In a five-wafer lock, one tumbler answers to the highest of three key cuts; 20,000 a year. It slides up and down in a slot, 5.9 x 1.5 mm, across a plug of 14.1 mm diameter. The plug turns in a 14.4 mm bore with grooves 6.2 mm wide that reach 8.4 mm from the axis. With no key, a 1.6 mm coil spring must push the tumbler 1.5 mm down into a groove. The spring stands 3.7 mm to the side of the axis and bears 2.2 mm below it when the tumbler is level. The key's blade, 2 mm thick, spans the axis; its cut then stands 3.7 mm above it and has to bring the tumbler level with the plug. A cut 0.6 mm lower must leave the lock blocked.

Level means inside the plug at both ends, so the ends are arcs of 6.8 mm radius on a strip 5.4 mm wide. Dropped by 1.5 mm, the lower end reaches 8.3 mm, which is 1.1 mm beyond the bore and just inside the groove. A cut 0.6 mm too low leaves it at 7.4 mm, still 0.2 mm past the bore's 7.2 mm, so the plug stays blocked.

The window is 2.3 mm wide for the 2 mm blade. Its top edge is 3.7 mm above the centre, where the key lifts it; its foot is 5.6 mm below, clear of the blade. That leaves about 1.1 mm of metal at the bottom, more than the 1 mm thickness, so it can be pierced cleanly. A lug on one side, 1.8 mm long, takes the spring.

I use brass, pierced and then blanked in a two-station die and tumbled, with corners rounded to 0.2 mm so that it slides freely.

The part in CadQuery (millimetres):

```python
"""Wafer A."""

import cadquery as cq

BORE_D = 14.4
WAFER_T = 1
WAFER_W = 5.4
WAFER_R = 6.8
WINDOW_W = 2.3
WINDOW_FOOT = -5.6
LUG_W = 1.8
LUG_H = 1.5
LUG_TOP = -2.2
KEY_CUTS = {"A": 3.7, "B": 3.1, "C": 2.5}  # heights above the lock's axis


def make_wafer(cut):
    window_h = KEY_CUTS[cut] - WINDOW_FOOT
    return (
        cq.Workplane("XZ")
        .circle(WAFER_R)
        .extrude(WAFER_T / 2, both=True)
        .intersect(cq.Workplane("XZ").rect(WAFER_W, BORE_D).extrude(WAFER_T, both=True))
        .moveTo(WAFER_W / 2 + LUG_W / 2, LUG_TOP - LUG_H / 2)
        .rect(LUG_W, LUG_H)
        .extrude(WAFER_T / 2, both=True)
        .cut(
            cq.Workplane("XZ")
            .moveTo(0, WINDOW_FOOT + window_h / 2)
            .rect(WINDOW_W, window_h)
            .extrude(WAFER_T, both=True)
        )
        .edges("|Y")
        .fillet(0.2)
    )


result = make_wafer("A")
```
